This rod joins a solenoid's plunger to the swivel on an engine's stop lever.

Datum: the plunger's outer face.
- The plunger is tapped M6 x 1, 13 mm deep, over a 5 mm hole with a flat floor at 14.5 mm. The rod must set its own length against that floor.
- A stack is clamped on the face: a washer ends it at 13 mm, and a nut fills 13 to 19 mm. It is tightened to 5 N m, about 4 kN, while the rod is kept from turning.
- The tip stands at 45.5 mm. The swivel and its lock nut need 25 mm of free M6 thread, with nothing wider than the thread.
- Loads: 200 N along the rod; 100 N across the tip.
- Spray and dust.
- 20,000 a year.

Bottoming at 14.5 mm and ending at 45.5 mm makes the rod 60 mm long. A thread cannot reach the floor through a 5 mm hole, so the inner end is a dog point, 4 mm across and 3 mm long. It lands on the floor and sets the length.

The rod has to be driven and held, yet nothing may be wider than the thread. A 3 mm hexagon socket, 3.5 mm deep, in the outer end does both.

The clamped stack stiffens the rod up to the nut, so the worst bending is at the nut's outer face: 100 × 26.5 = 2,650 N mm on a 4.77 mm root, or 249 MPa. Boron bolt steel hardened to class 8.8 yields at 640.

Point and socket are cold formed from wire and the thread is rolled, so almost no steel is cut away. Zinc plating guards against the spray.

The part in CadQuery (millimetres):

```python
"""Rod. Its dog point bottoms in the plunger and sets its length; a key in the socket drives it in, and holds it while the nut is tightened or undone.
z = 0 is the dog point's end, on the floor of the hole; the plunger's outer face is at z = 14.5."""

import math

import cadquery as cq

lead_in = 0.4
rod_d = 6
rod_len = 60
dog_d, dog_len, socket_af, socket_deep = 4, 3, 3, 3.5  # dog point and hexagon socket as in ISO 4028

r, dog, point = rod_d / 2, dog_d / 2, 0.6
rod = (
    cq.Workplane("XZ")
    .polyline([(0, 0), (dog, 0), (dog, dog_len), (r - point, dog_len + lead_in), (r, dog_len + lead_in + point), (r, rod_len - point), (r - point, rod_len), (0, rod_len)])
    .close()
    .revolve(360, (0, 0), (0, 1))
)
socket = (
    cq.Workplane("XY", origin=(0, 0, rod_len))
    .polygon(6, socket_af / math.cos(math.pi / 6))
    .extrude(-socket_deep)
)

result = rod.cut(socket)
```
